Please design the nut that clamps a rubber disc, or a pair of them, on the end cap of a pipe tool's housing. The cap has an M30 x 1.5 thread that starts 0.5 mm below the free face of the rubber and ends at least 6 mm above it. The opposing steel face is 48 mm across. The rubber is 6 or 12 mm thick with a 30 mm hole, and is squeezed by 0.7 or 1.4 mm. Its slots begin 28.5 mm from the axis, so stay inside them. On the foremost cup the rubber can push against the nut with 3,730 N. It works in seawater and oil, and must come off on deck with a hand tool. Forty a year.

Washer and nut are one piece, turned from 316 bar, so there is no loose washer to drop into the launcher. The flange is 48 mm across to match the opposing face and stays 4.5 mm inside the disc's slots. Over its ring of 1,100 mm² the 3,730 N press on the rubber with 3.4 MPa.

The flange is 2.5 mm thick and stands 6 mm out from a 36 mm boss. That load bends it with about 70 MPa, well within 316. The whole nut is 6 mm long, and about 5 mm of its thread engages once the rubber is squeezed.

A hexagon would need milling. Two 3 mm holes on a 42 mm circle, drilled through the flange, take a pin spanner instead.

CAD program (build123d, mm):

```python
"""Cap nut."""

from build123d import *

DISC_HOLE = 30
WASHER_D = 48
NUT_BOSS = 36
SPANNER_AT, SPANNER_HOLE = 21, 3  # for a pin spanner
NUT_T = 6


def corners(profile):
    """A profile of (diameter, z) or (diameter, z, chamfer) as plain (radius, z) corners."""
    plain, out = [Vector(p[0] / 2, p[1]) for p in profile], []
    for k, (given, here) in enumerate(zip(profile, plain)):
        near = (plain[k - 1], plain[(k + 1) % len(plain)])
        out += [here + (n - here).normalized() * given[2] for n in near] if len(given) > 2 else [here]
    return [(p.X, p.Y) for p in out]


def half_section(profile):
    """The face that is revolved about z."""
    return Face(Wire.make_polygon([(r, 0, z) for r, z in corners(profile)]))


CAP_NUT = [(DISC_HOLE, 0, 0.3), (WASHER_D, 0, 0.5), (WASHER_D, 2.5, 0.5), (NUT_BOSS, 2.5), (NUT_BOSS, NUT_T, 0.8), (DISC_HOLE, NUT_T, 0.3)]

with BuildPart() as nut:
    revolve(half_section(CAP_NUT), Axis.Z)
    with PolarLocations(SPANNER_AT, 2):
        Hole(SPANNER_HOLE / 2)

result = nut.part
```
